We need a cover for the right front post of a desktop writing machine, 60 a year. Measure x from the machine's centre line, y from its front face and z from the deck's top. The machine's base ends at x = 225 and y = 0, with a 25 mm corner radius.

Under the cover stands a bearing block, x 175 to 205, y 17 to 27, 82 high. A screw end with its lock nut reaches forward to y = 8.5 at z = 70. A beam runs backwards from the block. At the front end of its travel, a moving arm at x 165 to 175, z 16 to 72, comes forward to y = 49. The cross beam on its inner side comes to y = 51. The pen head on that beam comes out to x = 155 and forward to y = 41; only its nut, with the nut's screws, reaches x = 162, at z 49 to 71. A decorative acrylic insert, 14 x 36 x 1 with 2 mm corners, is glued on top, centred at x = 180, y = 33. The deck is 4 mm thick and can be drilled. Dry office, touched by hand, no other load; no fastener should show.

The cover has to clear the block and the screw end, and stay open where the beam leaves and the arm comes in. I make a hood 90 high with 2.5 mm walls. Its roof passes 5.5 mm above the block, and its front wall clears the screw end by about 2 mm. The back is open for the beam and the arm; the inner side is open too, for the cross beam and the pen head's nut.

At 60 a year, printing in nylon powder needs no mould, and the leaning walls and hollow inside cost nothing extra. The foot stands 2 mm in from the base's edge, with a 23 mm corner that runs concentric with the base's 25. The two outer top edges and the corner between them are rounded 10 mm.

Two bosses, 9 across and 12 high, take 2.9 mm tapping screws from under the deck, so none shows. A pocket 0.5 deep, with 0.3 mm play all round, locates the insert for gluing.

The model, in CadQuery:

```python
"""Right post cover."""

import cadquery as cq

PILOT = 2.3  # for 2.9 tapping screws
BASE_W, BASE_R = 450, 25
POST_IN, POST_D, POST_H, POST_LEAN, POST_EDGE, POST_WALL = 158, 52, 90, 2.5, 10, 2.5
POST_SET_IN = 2
POST_BOSSES = [(168, 8), (217, 48)]
INSERT_W, INSERT_L, INSERT_T = 14, 36, 1
POST_INSERT = (180, 33)


def pins(points, d, length):
    return cq.Workplane("XY").pushPoints(points).circle(d / 2).extrude(length)


def post_skin(wall):
    """The right post's outside, or with a wall the room in it, which is open to the back and to the middle."""
    past = 5 if wall else 0
    height = POST_H - wall
    skin = cq.Workplane("XY")
    for rise, lean in ((0, 0), (height, POST_LEAN)):
        inset = POST_SET_IN + lean + wall
        r = BASE_R - inset
        x0, x1 = POST_IN + lean - past, BASE_W / 2 - inset
        y0, y1 = inset, POST_SET_IN + POST_D + past
        skin = (
            skin.workplane(offset=rise)
            .moveTo(x0, y0)
            .lineTo(x1 - r, y0)
            .tangentArcPoint((x1, y0 + r), relative=False)
            .lineTo(x1, y1)
            .lineTo(x0, y1)
            .close()
        )
    return (
        skin.loft(ruled=True)
        .faces(">Z")
        .edges("not (<X or >Y)")
        .fillet(POST_EDGE - wall)
    )


recess = (
    cq.Workplane("XY", origin=(*POST_INSERT, POST_H))
    .box(INSERT_W + 0.6, INSERT_L + 0.6, INSERT_T)
    .edges("|Z")
    .fillet(2.3)
)

result = (
    post_skin(0)
    .cut(post_skin(POST_WALL))
    .union(pins(POST_BOSSES, 9, 12))
    .cut(pins(POST_BOSSES, PILOT, 12))
    .cut(recess)
)
```
